Two electronic units travel with the lifting deck of a self-driving bed and need a place to stand beside a cross member.

- The member is 40 x 40 mm steel tube running across the bed. Datum: its underside. The units stand on the head side of it, side by side, with their bases level with the datum.
- Unit A: 120 (along the bed) x 80 x 40 mm, 300 g. M4 threads in its base on one diagonal, 53 and 33 mm from its middle.
- Unit B: 120 x 110 x 32 mm, 300 g. M4 threads likewise, at 53 and 48 mm.
- A sheet floor lies 83 mm above the datum; plugs enter the units from the top.
- Technicians undo the units from below with the deck raised.
- Bumps of 3 g. 200 a year.

A flat sheet under the member puts the units' bases at the right level with no bends. It is 170 x 300 mm: 40 mm lies under the tube for welding and 130 mm reaches out beneath the units, with 5 mm between them and the tube.

The load is small. At 3 g the units and the 0.36 kg of shelf beyond the tube weigh 28 N, centred 65 mm from the tube, or 1.8 Nm. On 300 x 1.5 mm of steel that is about 16 MPa. S355 is used because the shelf is welded to a steel frame and coated with it.

Laser cutting makes everything in one pass: the outline with 6 mm corners, four 4.5 mm screw holes, and a window under each unit that leaves a 20 mm ledge all round. The windows save about 0.1 kg. Screws go in from below, and the 40 mm unit keeps 43 mm above it for plugs.

The part in FreeCAD (millimetres):

```python
"""Deck shelf. z = 0 is its underside; its top, at z = 1.5, lies on the datum. X runs toward the head, and the tube covers x = -85 to -45."""

import FreeCAD as App
import Part
from FreeCAD import Vector

SQUARE_TUBE = (40, 40, 1.5)
PAN = 1.5
UNITS = {  # long, wide, high
    "Servo drive": (140, 76, 40), "Navigation computer": (130, 180, 55), "Converter 24 V": (115, 200, 50), "Converter 12 V": (100, 130, 38),
    "Actuator controller": (120, 80, 40), "Charger": (200, 100, 60), "Contactor": (70, 56, 60), "Deck hub": (120, 110, 32), "Drop sensor": (44, 34, 22),
    "Safety controller": (130, 70, 40), "Side radar": (90, 40, 70), "Nose radar": (90, 40, 70),
}
DECK_SHELF = (130, 300)
SHELF_LEDGE = 20
ON_DECK_SHELF = [("Actuator controller", 20, 80), ("Deck hub", 20, -80)]
CLEAR = {3: 3.4, 4: 4.5, 5: 5.5, 6: 6.6, 8: 9}
SIDES = -1, 1


def plate(length, width, thickness, radius, holes=()):
    """A flat rectangle lying on z = 0, with holes (x, y, diameter)."""
    piece = Part.makeBox(length, width, thickness, Vector(-length / 2, -width / 2, 0))
    piece = piece.makeFillet(radius, [e for e in piece.Edges if e.BoundBox.ZLength > thickness / 2])
    for x, y, diameter in holes:
        piece = piece.cut(Part.makeCylinder(diameter / 2, thickness + 2, Vector(x, y, -1)))
    return piece


def unit_screws(name):
    length, width, _ = UNITS[name]
    return [(side * (length / 2 - 7), side * (width / 2 - 7)) for side in SIDES]


holes = [(x + dx, y + dy, CLEAR[4]) for name, x, y in ON_DECK_SHELF for dx, dy in unit_screws(name)]
shelf = plate(DECK_SHELF[0] + SQUARE_TUBE[0], DECK_SHELF[1], PAN, 6, holes)
for name, x, y in ON_DECK_SHELF:
    length, width = (size - 2 * SHELF_LEDGE for size in UNITS[name][:2])
    shelf = shelf.cut(plate(length, width, PAN + 2, 10).translated(Vector(x, y, -1)))

result = shelf
Part.show(result)
```
